The brush motor of a robot vacuum needs a gear on its shaft to drive the first reduction, 3.75:1. The shaft is 2.3 mm in diameter with a straight knurl on its last 4 mm, and turns at about 8,700 rpm. Its partner is a nylon wheel of module 0.6 with 45 teeth, 20° pressure angle and a profile shift of −0.35, 3.5 mm wide, at 17.1 mm between centres. The torque is 7 mN m in normal work and 28 mN m when hair jams the brush. The gearbox is closed. 50,000 are needed each year.

A ratio of 3.75 against 45 teeth makes it 12 teeth. That few would be undercut at 20°, unless the profile is shifted by at least (17 − 12) / 17 = 0.29. I use +0.35, which also matches the wheel's −0.35, so the centre distance stays standard.

Acetal runs quietly and with little wear on nylon. The gear is 4 mm wide, so it covers the wheel's 3.5 mm with some room for error along the shaft. In a jam the tooth force is 28 / 3.6 = 7.8 N, and the root stress about 7.8 / (3.5 × 0.6 × 0.3) = 12 MPa, which acetal takes easily.

The bore is 2.26 mm, a press fit in which the knurl bites, so no flat or key is needed. Between bore and tooth roots 1.9 mm of material remains to hold that press. The gear is a plain straight form, so all its teeth lie in one half of the mould.

CAD program (build123d, mm):

```python
"""Brush pinion."""

import math
from functools import cache
from build123d import *

DRAFT = 0.6
BRUSH_STAGES = [(0.8, 33, 17), (0.6, 45, 12)]
CUT = Mode.SUBTRACT


def polar(r, angle, at=(0, 0)):
    return at[0] + r * math.cos(math.radians(angle)), at[1] + r * math.sin(math.radians(angle))


def discs(d, *centres):
    with BuildSketch() as s:
        with Locations(*(centres or [(0, 0)])):
            Circle(d / 2)
    return s.sketch


def prism(sketch, start, end, lean=DRAFT, mode=Mode.ADD, on=Plane.XY):
    """Extrudes a sketch from one level of a plane to another; its sides lean in by the draft on the way."""
    with BuildPart() as feature:
        extrude(sketch, amount=end - start, dir=(0, 0, 1))
    solids = feature.solids()
    if lean:
        sides = lambda solid: [f for f in solid.faces() if abs(f.normal_at().Z) < 0.5]
        solids = [solid.draft(sides(solid), Plane.XY, math.copysign(lean, end - start)) for solid in solids]
    add([on.offset(start) * solid for solid in solids], mode=mode)


def bore(sketch, start, end, on=Plane.XY):
    """A short opening or a pin hole, which needs no draft."""
    prism(sketch, start, end, 0, CUT, on)


SHIFT, BACKLASH, PRESSURE_ANGLE = 0.35, 0.08, 20  # backlash in modules, off each gear


def teeth(module, count, shift):
    """An involute spur gear with one tooth on +x."""
    pressure, pitch_r = math.radians(PRESSURE_ANGLE), module * count / 2
    base_r, root_r, tip_r = pitch_r * math.cos(pressure), pitch_r + module * (shift - 1.25), pitch_r + module * (shift + 1)
    involute = lambda a: math.tan(a) - a
    at_base = (math.pi / 2 + 2 * shift * math.tan(pressure) - BACKLASH) / count + involute(pressure)
    half = lambda r: math.degrees(at_base - involute(math.acos(min(base_r / r, 1))))
    start_r = base_r if base_r > root_r + 0.1 else root_r
    edges = []
    for k in range(count):
        flank_at = lambda r, s, k=k: polar(r, 360 * k / count + s * half(r))
        for s in (-1, 1):
            edges.append(Edge.make_three_point_arc(*(flank_at(r, s) for r in (start_r, (start_r + tip_r) / 2, tip_r))))
            if start_r > root_r:
                edges.append(Edge.make_line(flank_at(root_r, s), flank_at(start_r, s)))
        edges += [Edge.make_line(flank_at(tip_r, -1), flank_at(tip_r, 1)), Edge.make_line(flank_at(root_r, 1), flank_at(root_r, -1, k + 1))]
    with BuildSketch() as s:
        make_face(edges)
    return s.sketch


def pinion_teeth(stage):
    return teeth(stage[0], stage[2], SHIFT)


def pinion(stage, width, shaft_d):
    with BuildPart() as p:
        prism(pinion_teeth(stage), 0, width, 0)
        bore(discs(shaft_d - 0.04), 0, width)
    return p.part


PINION_W = 4
BRUSH_SHAFT_D = 2.3


@cache
def make_brush_pinion():
    return pinion(BRUSH_STAGES[1], PINION_W, BRUSH_SHAFT_D)


result = make_brush_pinion()
```
